- Closes the open upper corner of a painted steel cabinet on an indoor vehicle, and carries a radio antenna.
- The cabinet's upright corner is cut off by 45 x 45 mm. Its top lies at Z 420. Above Z 365 the front and the end lean in by 20 mm over 55 mm.
- A flat slices off the point where these faces meet. It leans back 27° from upright and passes through the middle of the cut corner at Z 335. The steel ends at this flat and leaves a hole.
- Antenna: round base of 88 mm, M22 stud 20 mm long, fixed by a nut from inside. It stands square to the flat.
- The cap may stand out from the steel by 5 mm at most.
- Load: the antenna's 120 g and a knock from an elbow.
- 400 a year.

Seven planes meet at this corner. In steel they would be small facets, welded and ground one by one, 400 times a year. A small mould gives the shape in one shot.

ABS suits an indoor part that takes knocks. The wall is 3 mm throughout, which cools evenly. Its inside follows the steel with a 0.1 mm gap for adhesive, so the cap stands out by 3.1 mm.

The mould opens square to the flat. The cabinet's faces all slope at least 27° from that direction, so no draft is added and no slide is needed. The rim reaches 22 mm back over the steel and ends level at Z 320.

The antenna's 22.5 mm hole lies 47 mm up the flat, where it is about 94 mm wide and carries the 88 mm base.

CAD program (CadQuery, mm):

```python
"""Corner cap."""

import math
import cadquery as cq

BUTTON_HOLE = 22.3
CAB_X = 885
CAB_Y = 895
CAB_Z = 420
CAB_CORNER = 45
BEVEL, BEVEL_Z, CAP_Z, CAP_TILT = 20, 365, 335, 27


def wall(point, normal):
    """A plane that looks outward."""
    return cq.Plane(origin=point, normal=normal)


def level(z):
    return wall((0, 0, z), (0, 0, 1))


FRONT = wall((0, -CAB_Y, 0), (0, -1, 0))


def corner_walls():
    """The outer planes of the cabinet's corner toward +X."""
    tilt, rise = math.radians(CAP_TILT), CAB_Z - BEVEL_Z
    middle = (CAB_X - CAB_CORNER / 2, CAB_CORNER / 2 - CAB_Y, CAP_Z)
    return {
        "front": FRONT,
        "end": wall((CAB_X, 0, 0), (1, 0, 0)),
        "corner": wall(middle, (1, -1, 0)),
        "top": level(CAB_Z),
        "front bevel": wall((0, -CAB_Y, BEVEL_Z), (0, -rise, BEVEL)),
        "end bevel": wall((CAB_X, 0, BEVEL_Z), (rise, 0, BEVEL)),
        "cap": cq.Plane(
            origin=middle,
            xDir=(1, 1, 0),
            normal=(math.cos(tilt), -math.cos(tilt), math.sqrt(2) * math.sin(tilt)),
        ),
    }


CAP_T, CAP_DEEP, DOME_UP = 3, 22, 47

WALLS = corner_walls()
HOME = cq.Location(WALLS["cap"]).inverse


def beyond(plane, depth, out=0):
    """A large block on one side of a cabinet plane, with the corner's flat on XY."""
    return (
        cq.Workplane(cq.Plane(HOME * cq.Location(plane)))
        .workplane(offset=out)
        .rect(4000, 4000)
        .extrude(depth)
    )


def corner_room(out):
    """The cabinet's corner, so far outside its skin, down to the cap's rim; the corner's flat lies on XY."""
    room = cq.Workplane("XY", origin=(0, 0, -CAP_DEEP)).rect(400, 400).extrude(CAP_DEEP + 50)
    for plane in WALLS.values():
        room = room.cut(beyond(plane, 1000, out))
    return room.edges("not <Z").fillet(1 + out)


button_hole = (
    cq.Workplane("XY")
    .center(0, DOME_UP)
    .circle((BUTTON_HOLE + 0.2) / 2)
    .extrude(CAP_DEEP, both=True)
)

result = (
    corner_room(CAP_T + 0.1)
    .cut(corner_room(0.1))
    .cut(beyond(level(CAP_Z - 15), -1000))
    .cut(button_hole)
)
```
